The thigh of a load-carrying exoskeleton turns about a post that hangs from the hip, and this piece joins that post to the thigh tube. Heights are from the tube's top end. The tube is 28 mm outside and 25.6 mm inside; M5 screws may cross it fore and aft at 13, 23 and 33 mm below. The post's 18 mm pin reaches 8 mm below, and it stands on an elastic ring of 32 × 19 mm at 25 mm above. A 6 × 36 mm dowel through the pin, 8.5 mm above, must stop the twist at 20° each way under 20 N m, and can sink 2.5 mm. A hard step brings 1.1 kN down and 80 N m of bending. It has to run dry in sand; make 400 a year.

Bending decides the length. Two dry bushes in one 20 mm bore have their centres 21.5 mm apart, so each takes 80 / 0.0215 = 3.7 kN, or 21 MPa on the shorter one. A lip under the bore holds the lower bush.

The socket is turned from 7075 bar. A spigot of 25.4 × 38 mm leaves a 0.1 mm bond gap in the tube, and a 34 mm collar stands on the tube's end, so the weight doesn't shear the bond. Cross holes let the adjusting screws through, and two 4 mm holes take spring pins.

The dowel runs between the bushes, in windows milled through the collar. Their flat sides meet it over 7 mm at each end with 740 N. Above the collar the body narrows to 26 mm, then widens to a 34 mm seat under the elastic ring.

The part in CadQuery (millimetres):

```python
"""Hip socket."""

import math
import cadquery as cq

THIGH = 435
TWIST_RANGE = (-20, 20)
FLANGE = 1
END_PLAY = 0.2
BOND = 0.1
CLEAR = {4: 4.5, 5: 5.5, 8: 9}               # clearance holes
LEAD_IN = 0.5
SEAT_LEAD = 0.3
STOP_D = 6
THICK_WASHER = 2
BUSH_FLANGE = {6: 12, 8: 15, 10: 18, 18: 26}              # by the bush's bore, ISO 3547
KNEE_PIN_D = 4
ADJUST_PITCH = 10
THIGH_TRAVEL = (-40, 30)
TUBE_D = 28
TUBE_WALL = 1.2
BRACKET_Z = (260, 330)
POST_SHOULDER = 20
POST_D = 18
POST_LENGTH = 40
ELASTIC_H = 5
SOCKET_D, SOCKET_H, SOCKET_BORE, SOCKET_WAIST, SOCKET_SEAT, SOCKET_COLLAR = 34, 25, POST_D + 2, 26, 3.5, 15
SPIGOT_LENGTH, SPIGOT_BORE, SPIGOT_LIP, SPIGOT_PIN_Z = 38, 23, (19, 1.5), -4.5
TWIST_PIN_Z, TWIST_LIFT, TWIST_SINK, TWIST_CUT = -43.5, 0.5, 2.5, (11, 2.6)       # the dowel's room above and below; width and corner of each cut
TUBE_TOP = THIGH - POST_SHOULDER - THICK_WASHER - ELASTIC_H - SOCKET_H


def polar(r, degrees):
    return r * math.cos(math.radians(degrees)), r * math.sin(math.radians(degrees))


def hole_row(screws, travel):
    """Heights of the holes that these screws need in a bar that is moved up by this travel."""
    return range(screws[0] - max(travel), screws[-1] - min(travel) + 1, ADJUST_PITCH)


TUBE_ROW = [z - TUBE_TOP for z in hole_row(BRACKET_Z, THIGH_TRAVEL)]
SPIGOT_ROW = [z for z in TUBE_ROW if z > -SPIGOT_LENGTH]
POST_END = THIGH - POST_SHOULDER - POST_LENGTH - TUBE_TOP         # it stays above the highest screw


def hip_socket_outside():
    """From the spigot's end to the seat; the collar stands on the tube at z = 0."""
    spigot, r, waist, seat = TUBE_D / 2 - TUBE_WALL - BOND, SOCKET_D / 2, SOCKET_WAIST / 2, SOCKET_H - SOCKET_SEAT
    return [(spigot - LEAD_IN, -SPIGOT_LENGTH), (spigot, LEAD_IN - SPIGOT_LENGTH), (spigot, 0), (r - LEAD_IN, 0), (r, LEAD_IN), (r, SOCKET_COLLAR),
            (waist, SOCKET_COLLAR), (waist, seat), (r, seat), (r, SOCKET_H)]


def hip_socket_inside():
    """From the seat down: a recess for the upper bush's flange, one bore for both bushes, and a lip under the lower one."""
    flange, r, lip, under = BUSH_FLANGE[POST_D] / 2 + END_PLAY, SOCKET_BORE / 2, SPIGOT_LIP[0] / 2, POST_END - SPIGOT_LIP[1]
    return [(flange, SOCKET_H), (flange, SOCKET_H - FLANGE), (r + SEAT_LEAD, SOCKET_H - FLANGE), (r, SOCKET_H - FLANGE - SEAT_LEAD), (r, POST_END), (lip, POST_END),
            (lip, under), (SPIGOT_BORE / 2, under - SPIGOT_BORE / 2 + lip), (SPIGOT_BORE / 2, -SPIGOT_LENGTH)]


def twist_cut(twist):
    """Seen along the dowel at this end of its range: the cut whose flat side stops it."""
    (width, r), z, side = TWIST_CUT, THIGH + TWIST_PIN_Z - TUBE_TOP, math.copysign(1, twist)
    low, high = z - STOP_D / 2 - TWIST_SINK, z + STOP_D / 2 + TWIST_LIFT
    centre = (side * (STOP_D - width) / 2, (low + high) / 2)
    return cq.Sketch().push([centre]).rect(width, high - low).reset().vertices().fillet(r)


part = (
    cq.Workplane("XZ")
    .polyline(hip_socket_outside() + hip_socket_inside())
    .close()
    .revolve(360, (0, 0, 0), (0, 1, 0))
)

for twist in TWIST_RANGE:
    for turn in (twist, twist + 180):
        plane = cq.Plane(origin=(0, 0, 0), xDir=(*polar(1, turn), 0), normal=(*polar(1, turn - 90), 0))
        part = part.cut(cq.Workplane(plane).placeSketch(twist_cut(twist)).extrude(SOCKET_D))

screw_holes = (
    cq.Workplane("XZ")
    .pushPoints([(0, z) for z in SPIGOT_ROW])
    .circle(CLEAR[5] / 2)
    .extrude(TUBE_D, both=True)
)
pin_hole = cq.Workplane("YZ").center(0, SPIGOT_PIN_Z).circle(KNEE_PIN_D / 2).extrude(TUBE_D, both=True)

result = part.cut(screw_holes).cut(pin_hole)
```
